A cat-shaped tablet needs two ears that glow from within, 60,000 a year. Each stands in the seam between the head's two shells.

Datum for the left ear: display centre, X across, Y up, Z forward from the seam; mm.
- The slot through the skin is 3.2 wide, centred on the seam. It runs from X 65.5 on the crown to Y 42.4 on the side. Between them the skin passes (80, 66) and (92, 58.5).
- Inside, two bosses 4.6 across stand at (72, 59) and (91, 47.5). Shoulders at Z 1.6 and a light board at Z −1.6 close the space. The lamps shine on the ear's inner end.
- The display's frame has its corner at (84, 51.5); stay outside it.
- Two pins that locate the light board, 2.1 across, cross the ear's plane at (67.4, 54.1) and (88.8, 41.1); stay clear of them.

A child may pull the ear outward, or push its outer edge backward, with 90 N.

The ear has to carry light and survive a child, which points to clear polycarbonate. Injection moulding with polished faces lets light from the inner end run to the rim.

It is a flat 3 mm plate, which leaves 0.1 mm a side in the slot. Being the same front and back, it turns over to serve the other side, so one mould makes both.

The ear stands about 13 mm out of the skin. A push backward at one point of the edge spreads at about 45° each way, to some 26 mm of the root. This sees 90 × 13 / (26 × 3² / 6) = 30 MPa, half of the 60 MPa or so at which PC yields.

The root is notched round the display's corner and has two 4.9 mm holes for the bosses. The thinnest wall between a hole and the edge is about 1.6 mm. With 45 N on each boss, tearing it out takes 45 / (2 × 1.6 × 3) = 4.7 MPa. The outer rim is rounded to 0.5 mm.

The model, in build123d:

```python
"""Ear."""

from build123d import *

FIT = 0.1
SMALL_BOSS = 4.6
EAR_T, EAR_EDGE_R = 3, 0.5
EAR = [(65.6, 69.2), (73, 70.6), (81, 71.7), (88.5, 72.3), (94, 72.2), (97.6, 70.8), (99.6, 67.5), (101.1, 62), (102.4, 53), (103, 42.5)]
EAR_ROOT = [(89, 42.5), (86.5, 47.5), (87.6, 53), (78.5, 58.5), (74.5, 54.8), (69.5, 54.8), (65.6, 59)]
EAR_PINS = [(72, 59), (91, 47.5)]

with BuildPart() as ear:
    with BuildSketch() as outline:
        with BuildLine():
            Spline(*EAR)
            Polyline(EAR[-1], *EAR_ROOT, EAR[0])
        make_face()
        fillet([outline.vertices().sort_by_distance(corner)[0] for corner in EAR_ROOT], 1.5)
    extrude(amount=EAR_T / 2, both=True)
    fillet([e for e in ear.edges().filter_by(GeomType.BSPLINE) if e.length > 20], EAR_EDGE_R)
    with Locations(*EAR_PINS):
        Hole(SMALL_BOSS / 2 + 1.5 * FIT)

result = ear.part
```
